- Left half of the hollow root of a jib's outer arm. Datum: the arm's centreline on the top face, at the elbow end; x runs along the arm.
- The arm is 90 mm wide at x = 0 and 170 mm at x = 650, and 110 mm high throughout.
- The right half is welded on along the centreline, above and below.
- Two upright knuckle plates, 54 mm over their outsides, enter from below between x = 0 and 200 and are welded in.
- A sheave axle lies across the arm at x = 125, 40 mm below the top. Its 22 mm head goes in through the right half; the 23 mm washer and M8 screw that keep its far end go in through this one.
- At x = 650 a flat bulkhead follows, square to a boom that climbs 8 degrees less steeply.
- Air tubes run inside.
- Load: 0.8 kN m of bending at the elbow end. A rubber buffer strikes the side at full fold.
- 60 a year.

A box that widens but keeps its height splits well down the middle. Each half is then a channel with two parallel bends, which a press brake folds in one set-up, and the widening lies only in the flanges' cut edges. The welds fall on the centreline, where both edges are easy to reach.

I use 3 mm S355. Where the box closes, at x = 200, it has about 46,000 mm³, so even the full 0.8 kN m gives only 17 MPa. The sheet also withstands welding and the buffer.

Other details come from the neighbours:

- The lower flange is cut back by 27 mm over the first 200 mm, for the knuckle plates.
- A 28 mm hole lets the axle's washer and screw through.
- The front edge is cut at 8 degrees, so that it stands flat on the bulkhead.
- At the elbow end the flanges start 45 mm in, and the side's corners have a 40 mm radius.

The part in FreeCAD (millimetres):

```python
"""Left arm half. A channel whose flanges widen toward the boom; z = 0 is its top."""

import math
import FreeCAD as App
import Part
from FreeCAD import Vector

SHEAVE_GAP = 38
GUIDE_SHEAVE = (330, 2384)
KNUCKLE_T = 8
KNUCKLE_BOX = (45, 200)
KNUCKLE_W = SHEAVE_GAP + 2 * KNUCKLE_T
ARM_T, ROOT_AT, CLIMB, ROOT_L, ROOT_H, ROOT_W, ROOT_R, ACCESS_D = 3, (200, 2400), 11, 650, 110, 90, 40, 28
RISE = 3
BOOM_W = 170
BEND_R = 3


def tan(degrees):
    return math.tan(math.radians(degrees))


def upright(x, y, z):
    """A place for a plate that stands along x, its thickness toward -y."""
    return App.Placement(Vector(x, y, z), App.Rotation(Vector(1, 0, 0), 90))


def across(x, y, z):
    """A place for a plate that stands across x, its thickness toward +x."""
    return App.Placement(Vector(x, y, z), App.Rotation(Vector(1, 1, 1), 120))


IN_ROOT = App.Placement(Vector(ROOT_AT[0], 0, ROOT_AT[1]), App.Rotation(Vector(0, 1, 0), -CLIMB))
TAPER = math.degrees(math.atan((BOOM_W - ROOT_W) / 2 / ROOT_L))


def outline(*points):
    """A face through corners (x, y), or (x, y, radius) where one is rounded."""
    corners = [Vector(p[0], p[1], 0) for p in points]
    starts, ends, arcs = [], [], []
    for i, p in enumerate(points):
        corner = corners[i]
        if len(p) == 2:
            starts.append(corner)
            ends.append(corner)
            arcs.append(None)
            continue
        radius = p[2]
        before = (corners[i - 1] - corner).normalize()
        after = (corners[(i + 1) % len(corners)] - corner).normalize()
        half_angle = before.getAngle(after) / 2
        reach = radius / math.tan(half_angle)
        middle = corner + (before + after).normalize() * (radius / math.sin(half_angle) - radius)
        starts.append(corner + before * reach)
        ends.append(corner + after * reach)
        arcs.append(Part.Arc(starts[-1], middle, ends[-1]).toShape())
    edges = []
    for i, arc in enumerate(arcs):
        if arc:
            edges.append(arc)
        edges.append(Part.LineSegment(ends[i], starts[(i + 1) % len(starts)]).toShape())
    return Part.Face(Part.Wire(edges))


side = App.Placement(Vector(0, ROOT_W / 2, 0), App.Rotation(Vector(0, 0, 1), TAPER))
bend, length = ARM_T + BEND_R + 2, ROOT_L + ROOT_R
tongue, top, heel, bottom = (ROOT_L - z * tan(CLIMB - RISE) for z in (ARM_T, bend, ROOT_H - bend, ROOT_H))
axle = IN_ROOT.inverse().multVec(Vector(GUIDE_SHEAVE[0], 0, GUIDE_SHEAVE[1]))
back = KNUCKLE_BOX[0]

# The bent sheet, along its web
section = outline(
    (-BOOM_W, -ROOT_H),
    (0, -ROOT_H, BEND_R + ARM_T),
    (0, 0, BEND_R + ARM_T),
    (-BOOM_W, 0),
    (-BOOM_W, -ARM_T),
    (-ARM_T, -ARM_T, BEND_R),
    (-ARM_T, ARM_T - ROOT_H, BEND_R),
    (-BOOM_W, ARM_T - ROOT_H),
)
half = section.transformed(across(0, 0, 0).toMatrix()).extrude(Vector(length, 0, 0))

# The rounded root end and the access hole
profile = outline(
    (back, 1),
    (back, -bend),
    (0, -bend, ROOT_R),
    (0, bend - ROOT_H, ROOT_R),
    (back, bend - ROOT_H),
    (back, -ROOT_H - 1),
    (length, -ROOT_H - 1),
    (length, 1),
)
half = half.common(profile.transformed(upright(0, BOOM_W, 0).toMatrix()).extrude(Vector(0, -2 * BOOM_W, 0)))
half = half.cut(Part.makeCylinder(ACCESS_D / 2, BOOM_W, Vector(axle.x, -BOOM_W / 2, axle.z), Vector(0, 1, 0)))
half = half.transformed(side.toMatrix())

# The middle of the arm and the sloping boom end
envelope = outline(
    (0, 1),
    (0, -ROOT_H - 1),
    (bottom, -ROOT_H - 1),
    (bottom, bend - ROOT_H),
    (heel, bend - ROOT_H),
    (top, -bend),
    (top, 1),
)
half = half.common(envelope.transformed(upright(0, 0, 0).toMatrix()).extrude(Vector(0, BOOM_W, 0)))

# The tongue of the top flange
lip = outline((top, 0), (tongue, 0), (tongue, BOOM_W / 2 - 2 * bend), (top, BOOM_W / 2 - bend - ARM_T))
half = half.fuse(lip.extrude(Vector(0, 0, -ARM_T))).removeSplitter()

# Room for the knuckle in the bottom flange
half = half.cut(Part.makeBox(KNUCKLE_BOX[1], KNUCKLE_W, ARM_T, Vector(0, -KNUCKLE_W / 2, -ROOT_H)))

result = half.removeSplitter()
Part.show(result)
```
